A small lever lets the user open and close the iris diaphragm under a microscope's stage by feel. All radii are from the diaphragm's axis.

- It is fixed in the iris's turning ring, 40.5 mm outside diameter, which has a radial M2 thread 4 mm deep.
- It passes out through a slot in the housing, whose outside is at 23 mm radius. The slot is 2.8 mm high at its narrowest.
- Both ends of the slot lie in one plane, 13.4 mm from the axis. They stop the lever and must allow 90° of swing.
- Finger force: up to 2 N at the tip.
- At least 8 mm must project for the finger.
- Wiped with 70% ethanol; touched with oily hands.
- 2,000 a year.

The slot settles the thickness. A 2.5 mm round stem clears its height by 0.15 mm on each side. Touching the slot's ends at 20.3 mm radius, it swings just 90°; a thicker one would lose travel.

The stem is 13 mm long from the ring's surface, so about 10 mm projects beyond the housing. It screws into the ring with a 3.5 mm M2 end and seats on its shoulder.

The thread relief behind that shoulder is the weak point, 1.5 mm across. Ignoring the shoulder's help, 2 N at the tip gives 27 N mm, about 80 MPa, which brass stands.

I turn it in one piece from brass bar and chrome it, so that oil and ethanol wipe off.

The model, in FreeCAD:

```python
"""Iris lever. z runs outward along the stem from 0 at the ring's surface, 20.25 mm from the diaphragm's axis."""

import FreeCAD as App
import Part
from FreeCAD import Vector

LEVER_D = 2.5
z = -3.5
outside = [(2, -1), (1.5, 0), (LEVER_D, 13)]
edge = 0.2

lows = [z] + [h for d, h in outside]
top = outside[-1][-1]

steps = [Part.makeCylinder(d / 2, h - low, Vector(0, 0, low)) for low, (d, h) in zip(lows, outside)]
piece = steps[0].multiFuse(steps[1:]).removeSplitter()

# end rims
rims = [e for e in piece.Edges if min(abs(e.CenterOfMass.z - z), abs(e.CenterOfMass.z - top)) < 1e-4]
piece = piece.makeChamfer(edge, rims)

result = piece
Part.show(result)
```
